Hang a 30 kg control cabinet, 600 mm wide and 880 mm high, in the middle of a 770 mm bay between two steel posts. One of these parts stands on each side, flat against its post; spacers cut to suit bridge the rest of the gap to the cabinet. Measured in from the wall's outer face and up from the cabinet's underside, the post has M6 nuts at 25 mm in, 135 and 750 mm up, and the cabinet has M10 threads at 125 mm in, 52 and 822 mm up. The part should stay hidden beside the cabinet, which runs from 5 to 265 mm in. Each side carries 150 N at rest, and three times that when a fork truck sets the cell down hard. We build 80 a year.

Both rows of fixings lie in planes parallel to the post's side, so a flat plate joins them and needs no fold. I laser cut it from 4.76 mm S235 and coat it.

The load is small. At 450 N, with the cabinet's middle 110 mm behind the M6 screws, the moment is 50 N m. Over the 615 mm between those screws that is about 80 N each, sideways. Each also carries half the weight, 225 N, so together it's about 240 N a screw.

The plate is a C, 865 mm high. Its spine runs from 6 to 135 mm in and ties the four holes together. At top and bottom it widens into arms 85 mm high that reach 260 mm in. The M10 holes sit in these arms; in the spine alone they would have only 4.5 mm of steel to the edge. Cutting out the middle saves about 3 kg a plate, and 45 mm radii ease the inner corners. The whole outline stays within the cabinet's side.

The part in build123d (millimetres):

```python
"""Cabinet bracket. x runs in from the wall's outer face and y up from the floor; the cabinet's underside is at y = 1220."""

import math
from functools import cache
from build123d import *

SKIRT_T = 4.76
FIXING_Y = 25
CABINET_H = 880
CABINET_Z = 1220
BRACKET_Z, SPACER_Y, SPACER_Z = (1355, 1970), 125, (1272, 2042)
CLEAR = {3: 3.4, 4: 4.5, 5: 5.5, 6: 6.6, 8: 9, 10: 11, 12: 13.5, 16: 17.5}
X, Y, Z = Vector(1, 0, 0), Vector(0, 1, 0), Vector(0, 0, 1)
ON_FLOOR = (Align.CENTER, Align.CENTER, Align.MIN)


def spot(x=0, y=0, z=0, way=Z):
    """A place whose z axis points along way."""
    return Plane((x, y, z), x_dir=Y if abs(way.X) > 0.5 else X, z_dir=way).location


def outline(*corners, plane=Plane.XY):
    """A sketch through the corners (u, v) or (u, v, radius)."""
    points, ends = [Vector(*c[:2]) for c in corners], []
    for k, (corner, point) in enumerate(zip(corners, points)):
        radius = corner[2] if len(corner) > 2 else 0
        back, on = (points[k - 1] - point).normalized(), (points[(k + 1) % len(points)] - point).normalized()
        half = math.radians(back.get_angle(on)) / 2
        run = radius / math.tan(half)
        ends.append((point + back * run, point + (back + on).normalized() * (radius / math.sin(half) - radius) if radius else None, point + on * run))
    edges = []
    for (start, middle, end), following in zip(ends, ends[1:] + ends[:1]):
        edges += [Edge.make_three_point_arc(start, middle, end)] if middle else []
        edges += [Edge.make_line(end, following[0])] if (end - following[0]).length > 1e-6 else []
    face = Face(Wire(edges))
    return plane * (face if face.normal_at().Z > 0 else -face)


def pegs(places, d, height, mode=Mode.ADD):
    with Locations(*places):
        Cylinder(d / 2, height, align=ON_FLOOR, mode=mode)


def holes(places, d, depth, above=0):
    """Holes that go down the z axis of each place, and so far up it."""
    pegs([place * Pos(0, 0, -depth) for place in places], d, depth + above, Mode.SUBTRACT)


@cache
def make_cabinet_bracket():
    low, high = CABINET_Z + 5, CABINET_Z + CABINET_H - 10
    with BuildPart() as bracket:
        extrude(outline((6, low, 6), (260, low, 10), (260, low + 85, 10), (135, low + 85, 45), (135, high - 85, 45), (260, high - 85, 10), (260, high, 10), (6, high, 6)), SKIRT_T)
        holes([spot(FIXING_Y, z, SKIRT_T) for z in BRACKET_Z], CLEAR[6], SKIRT_T)
        holes([spot(SPACER_Y, z, SKIRT_T) for z in SPACER_Z], CLEAR[10], SKIRT_T)
    return bracket.part


result = make_cabinet_bracket()
```
